The front corners of a shear's table, on the side where sheets are fed in, each stand on a leg that is fitted after the frame has been painted. It reaches from a foot plate, whose top is 8 mm above the floor, to the underside of the table top at 754 mm, and stands in the corner of a folded 3 mm skirt with a 3 mm inside radius. The skirt's end wall has two 11 mm holes for M10 screws, 588 and 724 mm above the floor and 40 mm from the skirt's inner front face, and a threaded strip 30 mm wide and 10 mm thick has to fit behind them; allow for 4.3 kN downward at the very worst, with one shape serving left and right, 400 a year.

A square tube suits a leg that must sit against two walls at once. This one is 80 × 80 × 3 mm S235, sawn to 746 mm and drilled. Its outer corner radius of 6 mm is larger than the skirt's 3 mm, so both faces touch before the corner does.

The sawn end stands directly under the table top, so the weight passes down the tube and the screws only hold it in place. Even 4.3 kN on the roughly 870 mm² left at a screw hole is about 5 MPa. The inside is 74 mm wide, ample for the threaded strip.

Two 11 mm holes, 580 and 716 mm from the lower end, go through one wall only, since the screws end in the strip behind it. They lie on the wall's centre line, so the same leg turned by half a turn fits the opposite corner.

CAD program (CadQuery, mm):

```python
"""Upright leg. Origin: the middle of its lower end, 8 mm above the floor. The screw holes face -y, toward the skirt's end wall."""

import cadquery as cq

CLEARANCE = {6: 6.6, 8: 9, 10: 11, 12: 13.5, 16: 17.5}  # ISO 273 medium
TABLE_H = 760
TOP_T = 6  # the table top's thickness, once faced
UNDER_TOP = TABLE_H - TOP_T
LEG = 80
LEG_WALL = 3
FOOT_T = 8
LEG_SCREW_ZS = (588, 724)


def rounded_bar(w, h, r, length):
    return cq.Workplane("XY").rect(w, h).extrude(length).edges("|Z").fillet(r)


def hollow_section(w, h, wall, length):
    outer = rounded_bar(w, h, 2 * wall, length)
    inner = rounded_bar(w - 2 * wall, h - 2 * wall, wall, length)
    return outer.cut(inner)


screw_holes = (
    cq.Workplane("XZ")
    .pushPoints([(0, z - FOOT_T) for z in LEG_SCREW_ZS])
    .circle(CLEARANCE[10] / 2)
    .extrude(LEG)
)

result = hollow_section(LEG, LEG, LEG_WALL, UNDER_TOP - FOOT_T).cut(screw_holes)
```
